- Holds two dosing pumps and a downward-looking radar between the wings of a drone's tank.
- Datum: midway between the pumps' axes, on the face that the pump heads bear on from below; x across, y rearward, z up.
- Pumps at x = ±62, under 1 kg each. Gear motors stand above, with a 22 mm pilot and four M4 screws on a 36 mm circle. Heads hang below on four M4 screws from underneath, at (±47.5, -36) and (±32, 32) from each axis.
- Radar below: M5 screws at x = ±22, y = 71; its cable goes up between them.
- Tank bosses face inward at x = ±122, y = -59 and -11, z = 34, for M6, and may sit 2 mm out of place. Shims of 2 mm nominal go between.
- Room: batteries above z = 97.
- Load: 2.2 g; pump torque 4 N m at peak.
- Chemical drips.
- 4,000 a year.

The pumps need a level floor and the tank offers two upright walls, so the bracket is a U. It is laser-cut from 3 mm sheet and folded twice; 4,000 a year would hardly repay a forming die. 5052-H32 takes the 4 mm inside bends without cracking.

The floor is 240 mm wide and 161 long, which reaches back over the radar. The sides stand 46 mm high over the full length and stiffen it.

Holes of 22.2 mm centre the gear motors. The pump heads' screws come from below, and with the bracket between the tank's wings a loose nut above the floor would be hard to reach, so their 5.4 mm holes take pressed-in M4 nuts. These are drilled after folding. A 16 mm hole passes the radar's cable.

The tank's bosses wander, so the side holes are 11 mm for M6 screws. Each lies 12 mm from the top edge, enough for a washer 22 mm across to bear fully when centred.

The model, in CadQuery:

```python
"""Pump bracket. The origin lies 251 mm ahead of the brief's datum, so the pumps' axes are at y = 251; x and z are the same."""

from math import cos, radians, sin, tan
import cadquery as cq

CLEAR = {3: 3.4, 4: 4.5, 5: 5.5, 6: 6.6, 8: 9}  # ISO 273 medium
CLINCH = {4: (5.4, 7.9, 2), 6: (8.7, 11, 4)}  # self-clinching nuts: hole, body, height
CLINCH_HOLE = CLINCH[4][0]


def both(x, *ys):
    return [(side * x, y) for side in (1, -1) for y in ys]


def around(r, count, first=0):
    return [(r * cos(radians(first + 360 * k / count)), r * sin(radians(first + 360 * k / count))) for k in range(count)]


def lean(height, angle):
    return height * tan(radians(angle))


DECK_T = 3
BEND_R = 4
MODULE_X = 190
MODULE_RAIL = (40, 20, 2)
TANK_X = 203
TANK_DRAFT = 2
TANK_PARTING = 193
NOTCH_X = 128
BOSS_RISE, FRAME_FACE, SHIM, TANK_HOLE = 95, MODULE_X + MODULE_RAIL[0] / 2, (22, 6.6, 2), 11
BOSS_FACE = FRAME_FACE - SHIM[2]
BOSS_L = BOSS_FACE - TANK_X + lean(BOSS_RISE, TANK_DRAFT)
PUMP_X, PUMP_Y, PUMP_Z = 62, 251, 90
PUMP_SCREWS, GEAR_SCREWS = [*both(47.5, -36), *both(32, 32)], around(18, 4, 45)
BRACKET_YS, BRACKET_BOSS_YS, BRACKET_BOSS_Z = (180, 341), (192, 240), 124
BRACKET_X = NOTCH_X + lean(TANK_PARTING - BRACKET_BOSS_Z, TANK_DRAFT) - BOSS_L - SHIM[2]
TERRAIN_Y, TERRAIN_SCREW = 322, 22

MIDDLE = [(0, 0)]


def bracket_block(x, z, r):
    """A block as long as the bracket, from z up to its top, with its lower long edges rounded."""
    top = BRACKET_BOSS_Z - PUMP_Z + 12
    return (
        cq.Workplane("XY", origin=(0, BRACKET_YS[0], z))
        .box(2 * x, BRACKET_YS[1] - BRACKET_YS[0], top - z, centered=(True, False, False))
        .edges("|Y and <Z")
        .fillet(r)
    )


def on_pumps(spots):
    return [(side * PUMP_X + x, PUMP_Y + y) for side in (1, -1) for x, y in spots]


BRACKET_HOLES = [(on_pumps(MIDDLE), 22.2), (on_pumps(GEAR_SCREWS), CLEAR[4]), (both(TERRAIN_SCREW, TERRAIN_Y), CLEAR[5]), ([(0, TERRAIN_Y)], 16)]

bracket = bracket_block(BRACKET_X, 0, BEND_R + DECK_T).cut(bracket_block(BRACKET_X - DECK_T, DECK_T, BEND_R))
for spots, d in BRACKET_HOLES + [(on_pumps(PUMP_SCREWS), CLINCH_HOLE)]:
    bracket = bracket.cut(cq.Workplane("XY").pushPoints(spots).circle(d / 2).extrude(DECK_T))
bracket = bracket.cut(
    cq.Workplane("YZ")
    .pushPoints([(y, BRACKET_BOSS_Z - PUMP_Z) for y in BRACKET_BOSS_YS])
    .circle(TANK_HOLE / 2)
    .extrude(NOTCH_X, both=True)
)

result = bracket
```
